Upright partitions split a server's drive cage into bays 72.6 mm apart; they guide the drive carriers and hold the backplane. Measure x from the partition's middle, y back from the rack-post face and z from the tray's underside. The floor's top is at z = 0.91 and the roof's underside at 42.09; both have 3.1 mm holes at x = 5.5, y = 6 and 104, the roof also at y = 53. Carriers 71.3 mm wide and 17 mm high, their lower edges rounded to a radius of 1.2 mm, can run on both sides, undersides at z = 3.8 and 22.2; at the mouth, other parts guide the lower carrier's underside and the upper one's top. Each carrier's lever has a heel 4 mm high, centred 10.6 mm above the underside, which pushes forward at y = 0.15 with up to 155 N. Its toe pushes back on an edge expected at y = -2. The backplane's front face is at y = 113, with screws at x = 9, z = 8.5 and 26.5. We need 100,000 a year.

One sheet has to be wall, rail and bracket, so I fold everything from a single web of 0.91 mm galvanised steel in a progressive die. The web leaves 71.69 mm between neighbours, 0.39 mm more than a carrier.

Guide lips are cut from the web and bent out. A tab can fold only one way, so lips alternate left and right along the depth. They carry both carriers and hold the upper one down, but as drawn with only about 0.1 mm of play: the flat of the top lips is 0.4 mm above the carrier, yet its top edges, 0.65 mm from the partition's middle, meet the inside of the bend first. That is too tight for folded sheet. The top lips must go up by 0.3 mm before the die is made, which gives the full 0.4 mm. The middle lips pinch the lower carrier in the same way: the inside of their bend is only 0.14 mm above its top edges. They carry the upper carrier and cannot go up, so they must be folded to an inside radius of 0.5 mm instead of 0.91 mm, which gives 0.39 mm.

Three feet stand on the floor and three meet the roof; all but the middle one on the floor are riveted. A 27 mm high tab at the rear turns across to meet the backplane; its two 4.2 mm holes take clinch nuts.

Each heel gets a window 5.4 mm high. The strip in front of it is 2.1 mm wide: 155 × 5.4 / 8 over a section modulus of 0.67 mm³ gives about 156 MPa, below the usual yield of this sheet. Every divider has the windows, so one die serves all five places.

CAD program (CadQuery, mm):

```python
"""Divider."""

import cadquery as cq

HEIGHT = 43
MOUTH = -3
T = 0.91
RIM = HEIGHT - T
RIVET_HOLE = 3.1
CLINCH_HOLE = 4.2
BACKPLANE_Y = 113
FEET = (6, 53, 104)
FOOT_X = 5.5
TAB = (14, 27)
TAB_Z = 17.5
TAB_HOLE = 9
TAB_SCREWS = (8.5, 26.5)
GUIDES = ((3.4, 3.5, -1), (8.4, 3.5, 1), (22, 14, -1), (37.5, 14, 1), (69, 17, -1), (87.5, 17, 1))  # middle, length, side
LEVELS = (3.8, 22.2)  # undersides of the carriers
CARRIER_H = 17
HEEL = (36.8, 0.15)
HEEL_Z = 10.6
HEEL_H = 4


def level(z):
    return cq.Workplane("XY", origin=(0, 0, z))


def front(y):
    return cq.Workplane("XZ", origin=(0, y, 0))


def half(size, middle=0):
    return middle - size / 2, middle + size / 2


def block(x, y, z):
    """A box between two values on each axis."""
    size = [b - a for a, b in (x, y, z)]
    return cq.Workplane().box(*size, centered=False).translate((x[0], y[0], z[0]))


def strip(plane, root, bend, end, width):
    """Bent sheet: its middle line runs from (0, root) by (0, bend) to (end, bend) on the plane, which halves its width."""
    s = 1 if end > 0 else -1
    v = 1 if bend > root else -1
    return (
        plane.moveTo(-s * T / 2, root)
        .lineTo(-s * T / 2, bend - v * 1.5 * T)
        .tangentArcPoint((s * 2 * T, v * 2 * T))
        .lineTo(end, bend + v * T / 2)
        .lineTo(end, bend - v * T / 2)
        .lineTo(s * 1.5 * T, bend - v * T / 2)
        .tangentArcPoint((-s * T, -v * T))
        .lineTo(s * T / 2, root)
        .close()
        .extrude(width / 2, both=True)
    )


low, high, lip = LEVELS[0] + 1.8, LEVELS[1] + CARRIER_H - 1.4, 4.2

divider = block(half(T), (MOUTH + 1, FEET[2] + 6), (low, high))
for y in FEET:
    for z in (1.5 * T, RIM - T / 2):
        divider = divider.union(strip(front(y), HEIGHT / 2, z, FOOT_X + 5, 12))
divider = divider.cut(
    level(0).pushPoints([(FOOT_X, y) for y in FEET]).circle(RIVET_HOLE / 2).extrude(HEIGHT)
)

for y, length, s in GUIDES:
    divider = divider.cut(block(half(2), half(length + 3, y), (LEVELS[1] - 3, LEVELS[1] + 4)))
    lips = ((LEVELS[1] - 3, LEVELS[1] - T / 2), (low, LEVELS[0] - T / 2), (high, LEVELS[1] + CARRIER_H + 0.9))
    for root, z in lips if y > 2 * FEET[0] else lips[:1]:  # at the mouth, other parts stand for the outer two
        divider = divider.union(strip(front(y), root, z, s * lip, length))

for z in LEVELS:  # the lever's heel bears on the front edge
    divider = divider.cut(block(half(2), (HEEL[1] - 0.05, HEEL[1] + 7.5), half(HEEL_H + 1.4, z + HEEL_Z)))

divider = divider.union(strip(level(TAB_Z), FEET[2] + 5, BACKPLANE_Y - T / 2, TAB[0], TAB[1]))
divider = divider.cut(
    front(BACKPLANE_Y)
    .pushPoints([(TAB_HOLE, z) for z in TAB_SCREWS])
    .circle(CLINCH_HOLE / 2)
    .extrude(3, both=True)
)

result = divider
```
